This part is the fixed foot of a 280 kg welding robot; the rest of the robot turns on it. Datum: floor z = 0, turning axis x = y = 0, rear +x; mm.

- Plinth 405 square; M16 anchors on a 360 square; 12 mm dowels at (176, 138) and (−176, −138).
- Reducer's fixed output: face at z = 72, pilot 176, twelve M12 threads on a 142 circle. Its turning case is 200 across down to z = 80, and 250, with its screw heads, down to z = 88. A flange turns above z = 163.
- Cable tube 60, from below: flange 84 seats at z = 52, four M5 on a 74 circle.
- Rear cable plate at x = 218, 280 wide, z = 13 to 142; M6 at y ±129, z 54 and 116. Cables run from it to the tube.
- Tilting moment 3,920 N m.
- A 20 mm pin at radius 211, tip at z = 146, is halted 168° each way, at 39 kN, through 4 mm pads.
- Grease reaches the reducer from outside.
- 400 a year.

The tilting moment loads two anchors with 3,920 / 0.36 / 2 = 5.4 kN each, which is modest. What matters is a stiff path from the reducer's face to the feet, with a cable room beneath. A hollow drum with an inner deck does both. At 400 a year I sand cast it in ductile iron, which also survives the stop's blow.

- The drum's wall is about 10 mm. The deck is 20 mm thick under the reducer, and four 10 mm ribs run from it towards the anchors.
- The underside is relieved by 4 mm between four corner feet, so it can't rock on a bulging plate.
- The rear opening is 236 × 100 mm, for the cables.
- A lug 58 mm wide stands out at the front, up to z = 160. With its pads it meets the pin at 168°.
- A recess 4 mm deep centres the reducer; an O-ring groove lies inside the screw circle.
- A boss in the drum takes a grease nipple, and a threaded hole in the deck takes its hose.

The part in build123d (millimetres):

```python
"""Base."""

import functools
import math
from collections import namedtuple
from build123d import *

STOCK = 3  # on cast faces that are machined
DRAFT = 1.2  # degrees, on patterns and cores
LEAN = math.tan(math.radians(DRAFT))
LEAD = 0.5  # lead-in chamfer of bores and shaft ends
ZERO_PIN = 6  # an axis is at zero when a gauge pin enters the reamed holes of both its links
RUBBER_THICK, SQUEEZED = 2, 1.6  # O-rings and gaskets, free and fitted; they are drawn free
O_RING_GROOVE = 2.8
CLEAR = {3: 3.4, 4: 4.5, 5: 5.5, 6: 6.6, 8: 9, 10: 11, 12: 13.5}
Holes = namedtuple("Holes", "axis spots d mouth floor kind", defaults=["drill"])  # kind: drill, tap, fine (pitch 1), ream, sink
Seat = namedtuple("Seat", "axis centre d mouth floor cored fit", defaults=[0, False])  # cored: the hole that is there before
Flat = namedtuple("Flat", "axis box mouth floor corner", defaults=[0])  # without a corner radius it is open all round
UP = (Align.CENTER, Align.CENTER, Align.MIN)
CUT = Mode.SUBTRACT
O = (0, 0)


def spot(axis, at, centre=O):
    u, v = centre
    return Vector({"x": (at, u, v), "y": (u, at, v), "z": (u, v, at)}[axis])


def level(axis, at):
    return Plane(spot(axis, at), spot(axis, 0, (1, 0)), spot(axis, -1 if axis == "y" else 1))


def place(axis, at, way=1, centre=O, turn=0):
    """Stands a piece with its z along the axis (or against it), and its x turned by so many degrees."""
    return Location(Plane(spot(axis, at, centre), spot(axis, 0, polar(1, turn)), spot(axis, way)))


def polar(r, angle, centre=O):
    return (centre[0] + r * math.cos(math.radians(angle)), centre[1] + r * math.sin(math.radians(angle)))


def ring(pcd, count, start=0, centre=O):
    return [polar(pcd / 2, start + 360 * k / count, centre) for k in range(count)]


def grid(us, vs, centre=O):
    return [(centre[0] + u, centre[1] + v) for u in us for v in vs]


def rounded(*corners):
    """A polygon through (u, v, corner radius)."""
    with BuildSketch() as outline:
        Polygon(*[c[:2] for c in corners], align=None)
        for u, v, radius in corners:
            if radius:
                fillet(outline.vertices().sort_by_distance((u, v, 0))[0], radius)
    return outline.face()


def pad(u0, u1, v0, v1, radius=0):
    return rounded((u0, v0, radius), (u1, v0, radius), (u1, v1, radius), (u0, v1, radius))


def prism(axis, outline, a, b, mode=Mode.ADD):
    return extrude(level(axis, a) * outline, amount=abs(b - a), dir=spot(axis, 1 if b > a else -1), mode=mode)


def rods(axis, spots, d, a, b, mode=Mode.ADD):
    with Locations(*[place(axis, min(a, b), 1, s) for s in spots]):
        return Cylinder(d / 2, abs(b - a), align=UP, mode=mode)


def rod(axis, d, a, b, centre=O, mode=Mode.ADD):
    return rods(axis, [centre], d, a, b, mode)


def cutters(f):
    """What a feature takes away, with the stock over it."""
    out = 1 if f.mouth > f.floor else -1
    if isinstance(f, Holes):
        return rods(f.axis, f.spots, f.d, f.mouth + out * 0.1, f.floor, Mode.PRIVATE).solids()
    if isinstance(f, Flat):
        return prism(f.axis, pad(*f.box, f.corner), f.mouth + out, f.floor, Mode.PRIVATE).solids()
    r, depth = f.d / 2, abs(f.mouth - f.floor)
    mouth = [(r, depth - LEAD), (r + 2 * LEAD, depth + LEAD), (r + 2 * LEAD, depth + 1)] if f.fit else [(r, depth + 1)]
    seat = revolve(Plane.XZ * rounded(*[(u, v, 0) for u, v in [(0, 0), (r, 0), *mouth, (0, depth + 1)]]), Axis.Z, mode=Mode.PRIVATE)
    return (place(f.axis, f.floor, out, f.centre) * seat).solids()


def machine(features):
    """Cuts faces and seats, then holes, into the part that is being built."""
    for kinds in (Flat, Seat, Holes):
        if tools := [tool for f in features if isinstance(f, kinds) for tool in cutters(f)]:
            add(tools, mode=CUT)


def faced(axis, centre, d, at, out, cored=0):
    """A round face at that level, which looks the way out."""
    return Seat(axis, centre, d, at + out * STOCK, at, cored)


def round_pilot(axis, centre, pilot, at, out, cored):
    """The recess at a bore's mouth for an O-ring that sits on the pilot."""
    return Seat(axis, centre, pilot + 2 * O_RING_GROOVE, at, at - out * SQUEEZED, cored)


def under_face(axis, centre, bore, at, out, cored=0):
    """The recess whose rim holds an O-ring of that bore under a flat face."""
    return Seat(axis, centre, bore + 2 * RUBBER_THICK, at, at - out * SQUEEZED, cored)


Cycloid = namedtuple("Cycloid", "flange thick pcd count screw body below above carrier out out_pcd out_count bore ratio")
J1_GEAR = Cycloid(250, 24, 233, 16, 10, 200, 23, 42, 176, 50, 142, 12, 74, 36.75)
J1_SEAT_Z = 122
J1_FACE_RING = 115
FOOT = 405
FOOT_THICK = 26
FOOT_RELIEF = (70, 4)  # half width and height of the gaps between the four feet
ANCHORS = grid((-180, 180), (-180, 180))  # M16 anchors on a 360 square
DRUM_R = 201
DRUM_TOP = 160
DRUM_WALL = 10
DECK = (52, 68)  # the diaphragm that carries J1
THROAT = (218, 140, 142)  # rear face, half width, top
J1_OUT_Z = J1_SEAT_Z - J1_GEAR.out
J1_CARRIER_SPOTS = ring(J1_GEAR.out_pcd, J1_GEAR.out_count, 15)
J1_TUBE_D = 60
J1_TUBE_SPOTS = ring(74, 4, 45)
J1_LUG_HALF = 29
J1_ZERO = (-214, 0)  # the gauge pin goes up through the lug into the turret
J1_GREASE = (0, 50.5)  # grease comes in under the carrier, inside its O-ring, and leaves above the centre gear
J1_NIPPLE, J1_NIPPLE_Y = (0, 42), (202, 178)  # x and z; outside and inside of its boss in the drum
BASE_EARTH = (0, -51)
BOX_SPOTS = grid((-129, 129), (54, 116))
BASE_DRAINS = [polar(145, a) for a in (65, 160, -160, -65)]  # the shop clamps through these
BASE_JIG = [Holes("z", BASE_DRAINS, 8.5, DECK[1], DECK[0] - 2), Holes("y", [J1_NIPPLE], 10, J1_NIPPLE_Y[0], J1_NIPPLE_Y[1] - 1, "fine")]
BASE_CUTS = [
    Flat("z", (-205, 205, -205, 205), -STOCK, 0),  # feet
    faced("z", O, 174, DECK[0], -1, 50),  # under the screw heads
    round_pilot("z", O, J1_TUBE_D, DECK[0], -1, 50),
    Holes("z", J1_TUBE_SPOTS, 5, DECK[0], DECK[0] + 10, "tap"),
    faced("z", O, 204, J1_OUT_Z + 4, 1, 160),
    Seat("z", O, J1_GEAR.carrier, J1_OUT_Z + 4, J1_OUT_Z, 50, True),  # pilot of the J1 carrier
    under_face("z", O, J1_FACE_RING, J1_OUT_Z, 1, 50),
    Seat("z", O, J1_TUBE_D, DECK[0] + SQUEEZED, J1_OUT_Z + 1, 54, True),  # cable tube
    Holes("z", J1_CARRIER_SPOTS, CLEAR[12], DECK[0], J1_OUT_Z + 1),
    Holes("z", ANCHORS, 18, 0, FOOT_THICK + 1),
    Holes("z", grid((-138,), (-176, 176)), 10, 0, FOOT_THICK + 1, "tap"),  # for jacking screws; the robot is lifted by the eye on its lower arm
    Holes("z", [(176, 138), (-176, -138)], 12, 0, 15, "ream"),  # for dowels in the floor plate
    Holes("z", [J1_GREASE], 10, DECK[0], J1_OUT_Z + STOCK + 1, "fine"),
    Holes("z", [BASE_EARTH], 5, DECK[0], DECK[0] + 8, "tap"),
    Holes("z", [J1_ZERO], ZERO_PIN, DRUM_TOP, 144, "ream"),
    Flat("x", (-THROAT[1] - 4, THROAT[1] + 4, 0, THROAT[2] + 4), THROAT[0] + 2 * STOCK, THROAT[0]),
    Holes("x", BOX_SPOTS, 6, THROAT[0], THROAT[0] - 14, "tap"),
]


@functools.cache
def base_outside():
    with BuildPart() as base:
        revolve(Plane.XZ * rounded((0, 10, 0), (DRUM_R + 16, 10, 0), (DRUM_R + 16, FOOT_THICK, 0), (DRUM_R, FOOT_THICK, 14),
                                   (DRUM_R - LEAN * (DRUM_TOP - FOOT_THICK), DRUM_TOP, 0), (0, DRUM_TOP, 0)), Axis.Z)
        square = Plane.XY.offset(FOOT_RELIEF[1]) * pad(-FOOT / 2, FOOT / 2, -FOOT / 2, FOOT / 2, 8)
        extrude(square, amount=DRUM_TOP, taper=DRAFT, mode=Mode.INTERSECT)
        extrude(square, amount=FOOT_THICK - FOOT_RELIEF[1], taper=DRAFT)
        throat = Plane.XY.offset(FOOT_RELIEF[1]) * pad(100, THROAT[0] + 2 * STOCK - 0.5, -THROAT[1] - 3, THROAT[1] + 3)
        extrude(throat, amount=THROAT[2] - FOOT_RELIEF[1], taper=DRAFT)
        foot = pad(FOOT_RELIEF[0], FOOT / 2, FOOT_RELIEF[0], FOOT / 2, 8)
        for quarter in range(4):
            extrude(Pos(0, 0, FOOT_RELIEF[1]) * Rot(0, 0, 90 * quarter) * foot, amount=-FOOT_RELIEF[1] - STOCK, taper=3)
    return base.part


@functools.cache
def base_casting():
    inside = DRUM_R - DRUM_WALL - 1
    with BuildPart() as under:  # room under the deck, with four ribs
        revolve(Plane.XZ * rounded((0, -10, 0), (inside, -10, 0), (inside, DECK[0] + 2, 10), (88, DECK[0] + 2, 0), (84, DECK[0] - STOCK, 0), (0, DECK[0] - STOCK, 0)), Axis.Z)
        rib = extrude(Plane.XZ * rounded((92, DECK[0] + 5, 0), (inside + 5, DECK[0] + 5, 0), (inside + 5, 8, 0), (150, 8, 0)), amount=5, both=True, mode=Mode.PRIVATE)
        with PolarLocations(0, 4, 45):
            add(rib, mode=CUT)
    with BuildPart() as base:
        add(base_outside())
        add(under.part, mode=CUT)
        rod("y", 26, J1_NIPPLE_Y[1], inside + 2, J1_NIPPLE)
        top = J1_OUT_Z + 4 + STOCK
        revolve(Plane.XZ * rounded((0, J1_OUT_Z + STOCK, 0), (85, J1_OUT_Z + STOCK, 0), (85, top, 0), (98, top, 0), (101, DECK[1], 4), (inside, DECK[1], 10),
                                   (inside - 2, DRUM_TOP + 1, 0), (0, DRUM_TOP + 1, 0)), Axis.Z, mode=CUT)
        rod("z", 54, 0, top, mode=CUT)
        prism("x", pad(-118, 118, 30, THROAT[2] - 12, 16), 128, THROAT[0] + 10, CUT)  # cable way to the rear box
        prism("y", rounded((-194, 144, 0), (-226, 152, 2), (-226, DRUM_TOP, 0), (-194, DRUM_TOP, 0)), -J1_LUG_HALF, J1_LUG_HALF)  # stop lug of J1
    return base.part


with BuildPart() as base:
    add(base_casting())
    machine(BASE_JIG + BASE_CUTS)

result = base.part
```
